Dust from a robot vacuum's roller collects here, in a drawer that slides out backward. Measure x from the middle, y back from the bay's front wall, z from the floor. The bay is 120 mm wide up to y 19, with rails at z 14.5. Behind it lies the water tank, to be joined tightly: its open top at z 30, with a wall 2 mm thick, lies 0.28 mm inside a line that passes (±91.5, 28.5), (±105.4, 41.4) and (±105.4, 46.9), and closes in a 139 mm arc. Air arrives through a 90 × 12 mm window at z 32, sealed by foam 2 mm thick when pressed. The lid's edge is at z 58, over 1.5 mm of foam; its four tabs at x ±75.5, front and rear, have 8.6 mm windows from z 47.4 up. Each tab pulls about 4 N. A 10 × 5 mm magnet must lie within 25 mm of a sensor at (−74, 20.6, 14). The bin gets washed; 60,000 a year.

The bin's own floor closes the tank, which saves a separate cover and its height. Ahead of the tank the floor drops to the rails, so a well nearly 10 mm deep lies below the air inlet and holds the dust that falls there.

It is moulded in ABS, as a washable box with 1.8 mm walls that lean 0.6° toward the floor. Under the rear floor a rib, 1.2 mm wide and 1.5 mm deep, follows the tank's inside and centres the two for welding.

The rim ends at z 57 and squeezes the lid's foam from 1.5 to 1 mm. Four barbs, 8 mm wide, catch the lid's tabs. Each is flat below and sloped above, so the lid snaps on from the top. Two slides in the mould form these barbs and the inlet. A low ring on the floor of the well locates the magnet with 0.2 mm of play; a glue that stands washing holds it there.

The part in FreeCAD (millimetres):

```python
"""Bin. The dust bin; its rear floor is the top of the tank.

x and z are the brief's. y is measured from the robot's middle: the bay's front wall lies at y 54.9."""

import FreeCAD as App
import Part
from FreeCAD import Vector
from math import atan2, copysign, pi, radians, sqrt, tan

DRAFT = 0.6  # degrees, on all deep walls
CORNER, ROOT = 0.8, 0.5  # radius of inside corners between walls, and at the roots of ribs and bosses
HOLLOW = 0.005  # radius at the top of the plan's two hollow corners, which open out with the draft
SIDES = (1, -1)  # left, right
TANK_Y, TANK_CORNERS, TANK_R = 83.4, [(91.5, 83.4), (105.4, 96.3), (105.4, 101.8)], 139
TANK_CENTRE = TANK_CORNERS[2][1] - sqrt(TANK_R ** 2 - TANK_CORNERS[2][0] ** 2)
TANK_TOP = 30
BIN_TOP = 57
LID_Z = 58
BIN_WALL = 1.8
LID_CATCH = (75.5, 47.5)
LID_CATCH_W = 8
BIN_X, BIN_Y, BIN_Z = 59.6, 56.4, 14.5
INLET = (90, 12)
INLET_Z = 32
BIN_MAGNET = (-51.5, 74.5)
MAGNET_SIZE = (10, 5)


def shape(points, z=0):
    """A closed outline at a height. A point (x, y, r) is reached by an arc, anticlockwise if r > 0."""
    edges = []
    for a, b in zip(points, [*points[1:], points[0]]):
        p, q = Vector(a[0], a[1], z), Vector(b[0], b[1], z)
        if len(b) > 2:
            r, chord = b[2], q - p
            sag = r - copysign(sqrt(r ** 2 - chord.Length ** 2 / 4), r)
            middle = (p + q) * 0.5 + Vector(chord.y, -chord.x, 0) * (sag / chord.Length)
            edges.append(Part.Arc(p, middle, q).toShape())
        else:
            edges.append(Part.LineSegment(p, q).toShape())
    return Part.Wire(edges)


def symmetric(half, rear=None):
    """An outline from its left half, listed front to rear; rear: the radius that closes it."""
    radii = [p[2:] for p in half[1:]] + [(rear,) if rear else ()]
    right = [(-p[0], p[1], *r) for p, r in zip(half, radii)][::-1]
    return [*half, *right]


def revolved(points):
    """A profile of radius and height, revolved about z."""
    face = Part.Face(shape(points)).rotated(Vector(0, 0, 0), Vector(1, 0, 0), 90)
    return face.revolve(Vector(0, 0, 0), Vector(0, 0, 1), 360)


def prism(points, along):
    """A polygon, extruded."""
    return Part.Face(Part.makePolygon([*points, points[0]])).extrude(along)


def lean(height):
    """What a drafted wall gives way over that height."""
    return abs(height) * tan(radians(DRAFT))


def tank_corners(inset):
    """The tank's left corners, front to rear, with its walls moved inward."""
    (x0, y0), (x1, y1), _ = TANK_CORNERS
    turn = atan2(y1 - y0, x1 - x0)
    x = x1 - inset
    return [
        (x0 - inset * tan(turn / 2), y0 + inset),
        (x, y1 + inset * tan(pi / 4 - turn / 2)),
        (x, TANK_CENTRE + sqrt((TANK_R - inset) ** 2 - x ** 2)),
    ]


def tank_plan(z, inset=0):
    return shape(symmetric(tank_corners(inset), rear=TANK_R - inset), z)


def bin_plan(z, inset=0):
    """The drafted walls' outline at that height, running on past the round rear wall."""
    narrower = lean(BIN_TOP - z)
    total, r = inset + narrower, HOLLOW + narrower
    x, y = BIN_X - inset + HOLLOW, TANK_Y + inset - HOLLOW
    shoulder, side, _ = tank_corners(total)
    half = [(BIN_X - total, BIN_Y + total), (x - r, y), (x, y + r, -r), shoulder, side, (side[0], 160)]
    return shape(symmetric(half), z)


def bin_block(z, inset=0):
    """The bin's plan from its top down to z, narrowing by its draft."""
    block = Part.makeLoft([bin_plan(z, inset), bin_plan(BIN_TOP, inset)], True, True)
    r = TANK_R - inset
    rear = Part.makeCone(r - lean(BIN_TOP - z), r, BIN_TOP - z, Vector(0, TANK_CENTRE, z))
    return block.common(rear)


def tank_space(y, top):
    """The room under the rear floor, behind a drafted wall."""
    return prism([
        Vector(-120, y, BIN_Z),
        Vector(-120, y + lean(top - BIN_Z), top),
        Vector(-120, 160, top),
        Vector(-120, 160, BIN_Z),
    ], Vector(240, 0, 0))


def is_corner(edge):
    """Whether an edge of the room is a sharp corner below its open top."""
    c = edge.CenterOfMass
    if c.z > BIN_TOP - 0.01:
        return False
    # the brink of the rear floor
    if abs(c.z - TANK_TOP - BIN_WALL) < 0.01 and abs(c.x) < 1 and c.y < TANK_Y:
        return False
    # the smooth sides of the hollow corners
    upright = edge.BoundBox.ZLength > 1
    return not (upright and abs(abs(c.x) - BIN_X + BIN_WALL) < 1 and abs(c.y - TANK_Y - BIN_WALL) < 1)


spigot = lean(BIN_TOP - TANK_TOP) + BIN_WALL + 0.35

room = bin_block(BIN_Z + BIN_WALL, BIN_WALL)
room = room.cut(tank_space(TANK_Y - 0.4 - BIN_WALL, TANK_TOP + BIN_WALL)).Solids[0]
room = room.makeFillet(CORNER, [e for e in room.Edges if is_corner(e)])

under = tank_space(TANK_Y - 0.4, TANK_TOP)
under = under.makeFillet(ROOT, [
    e for e in under.Edges
    if abs(e.CenterOfMass.x) < 1 and abs(e.CenterOfMass.z - TANK_TOP) < 0.01 and e.CenterOfMass.y < 100
])
body = bin_block(BIN_Z).cut(under).cut(room)

rim = Part.Face(tank_plan(TANK_TOP - 1.5, spigot)).extrude(Vector(0, 0, 1.5))
rim = rim.cut(Part.Face(tank_plan(TANK_TOP - 1.5, spigot + 1.2)).extrude(Vector(0, 0, 1.5)))
body = body.fuse(rim).removeSplitter()

r = INLET[1] / 2
x, y = INLET[0] / 2 - r, BIN_Y + 3
inlet = Part.Wire([
    Part.LineSegment(Vector(-x, y, INLET_Z - r), Vector(x, y, INLET_Z - r)).toShape(),
    Part.Arc(Vector(x, y, INLET_Z - r), Vector(x + r, y, INLET_Z), Vector(x, y, INLET_Z + r)).toShape(),
    Part.LineSegment(Vector(x, y, INLET_Z + r), Vector(-x, y, INLET_Z + r)).toShape(),
    Part.Arc(Vector(-x, y, INLET_Z + r), Vector(-x - r, y, INLET_Z), Vector(-x, y, INLET_Z - r)).toShape(),
])
body = body.cut(Part.Face(inlet).extrude(Vector(0, -4, 0)))

# the magnet's boss, with a radius at its root
root, tip = BIN_Z + BIN_WALL, BIN_Z + BIN_WALL + 2.5
narrow = (MAGNET_SIZE[0] + 2.8) / 2
wide = narrow + lean(tip - root)
flare = [(wide + ROOT, root), (wide - lean(ROOT), root + ROOT, -1.02 * ROOT)]
boss = revolved([(0, root), *flare, (narrow, tip), (0, tip)]).translated(Vector(*BIN_MAGNET, 0))
body = body.fuse(boss).removeSplitter()
body = body.cut(Part.makeCylinder((MAGNET_SIZE[0] + 0.2) / 2, tip - root, Vector(*BIN_MAGNET, root)))

barb = [(-0.3, 0), (1.1, 0), (1.1, 0.5), (-0.3, 3.2)]  # for the lid's four tabs
band = revolved([(TANK_R + out, LID_CATCH[1] + z) for out, z in barb]).translated(Vector(0, TANK_CENTRE, 0))
catches = []
for side in SIDES:
    x = side * LID_CATCH[0]
    catches.append(prism(
        [Vector(x - LID_CATCH_W / 2, TANK_Y - out, LID_CATCH[1] + z) for out, z in barb],
        Vector(LID_CATCH_W, 0, 0)))
    top, w = LID_Z + 2, (LID_CATCH_W + 0.2) / 2
    low = w - lean(20)
    pad = prism([
        Vector(x - w, 115, top),
        Vector(x + w, 115, top),
        Vector(x + low, 115, top - 20),
        Vector(x - low, 115, top - 20),
    ], Vector(0, 30, 0))
    catches.append(band.common(pad))
body = body.multiFuse(catches).removeSplitter()

result = body
Part.show(result)
```
